- Gilt ornamental frame round a mirror in a toy-sized stage, looked at from about a metre.
- It is pasted on a flat card mount, 78 × 97 mm, with a window of 64 × 84 mm. Part of the mount should stay in sight as a plain inner band, and its outer edge should be hidden.
- From the mirror's centre there is 44 mm to either side before the neighbouring walls' mouldings, and 52.6 mm up to the underside of a cornice.
- No load. Dry, heated rooms.
- The look wanted is pressed gilt paper of the 19th century.
- 200 a year, too few to pay for a pressing die.

Without a die, a laser can give the relief as well as the outline: it engraves 0.5 mm card and then cuts it out, and gilt paint covers the burnt edges. The lines are 0.3 mm wide and 0.3 mm deep, which leaves 0.2 mm of card beneath them.

Outside, the border is 86 × 105 mm and so covers the mount's edge by 2.6 to 4 mm all round. It stops 1 mm short of the mouldings and 0.1 mm under the cornice. Its opening is 75 × 94 mm. That gives 1.5 mm of overlap for paste, and shows 5.5 mm of plain mount at the sides and 5 mm at top and bottom.

The edge is a row of shallow arcs, 17 along each short side and 21 along each long one, so that each side ends on a whole scallop. Small fans of three lines fill all scallops but those at the corners.

The part in CadQuery (millimetres):

```python
"""Mirror border."""

from math import atan2, cos, degrees, dist, hypot, radians, sin
import cadquery as cq

CARD = 0.5
MIRROR_BORDER, MIRROR_BAND, SCALLOP, SCALLOP_H = (86, 105), 5.5, 4.8, 1.4
ENGRAVE_W, ENGRAVE_DEPTH = 0.3, 0.3


def polar(radius, angle):
    return radius * cos(radians(angle)), radius * sin(radians(angle))


def arcs(points):
    """A closed outline; each (x, y, xm, ym) is reached by an arc through xm, ym."""
    outline = cq.Workplane("XY").moveTo(*points[-1][:2])
    for x, y, xm, ym in points:
        outline = outline.threePointArc((xm, ym), (x, y))
    return outline.close()


def scallops(a, b, count, rise):
    """Arcs from a to b that bulge to the right of the way."""
    dx, dy = (b[0] - a[0]) / count, (b[1] - a[1]) / count
    nx, ny = rise * dy / hypot(dx, dy), -rise * dx / hypot(dx, dy)
    return [(a[0] + k * dx, a[1] + k * dy, a[0] + (k - 0.5) * dx + nx, a[1] + (k - 0.5) * dy + ny) for k in range(1, count + 1)]


def rays(x, y, toward, spread, inner, lengths):
    """A fan of engraved lines."""
    angles = [toward + spread * (k - (len(lengths) - 1) / 2) for k in range(len(lengths))]
    return [tuple((x + u, y + v) for u, v in (polar(inner, a), polar(outer, a))) for a, outer in zip(angles, lengths)]


def engraving(lines):
    grooves = cq.Workplane("XY", origin=(0, 0, CARD))
    for a, b in lines:
        middle = ((a[0] + b[0]) / 2, (a[1] + b[1]) / 2, 0)
        angle = degrees(atan2(b[1] - a[1], b[0] - a[0]))
        grooves.pushPoints([cq.Location(middle, (0, 0, 1), angle)]).rect(dist(a, b), ENGRAVE_W)
    return grooves.extrude(-ENGRAVE_DEPTH)


def mirror_sides():
    w, h = (size / 2 - SCALLOP_H for size in MIRROR_BORDER)
    corners = [(-w, -h), (w, -h), (w, h), (-w, h)]
    return [(a, b, round(dist(a, b) / SCALLOP)) for a, b in zip(corners, corners[1:] + corners[:1])]


def mirror_lines():
    lines = []
    for k, (a, b, count) in enumerate(mirror_sides()):
        out = 90 * k - 90
        for *_, x, y in scallops(a, b, count, -1.9)[1:-1]:
            lines += rays(x, y, out, 30, 0.8, (2.3, 2.7, 2.3))
        (ix, iy), (ax, ay) = polar(-2.9, out), polar(3.3, out + 90)
        lines.append(((a[0] + ix + ax, a[1] + iy + ay), (b[0] + ix - ax, b[1] + iy - ay)))
    return lines


border = arcs([p for a, b, count in mirror_sides() for p in scallops(a, b, count, SCALLOP_H)]).extrude(CARD)
border = border.cut(cq.Workplane("XY").box(*(size - 2 * MIRROR_BAND for size in MIRROR_BORDER), 4 * CARD))
border = border.cut(engraving(mirror_lines()))

result = border
```
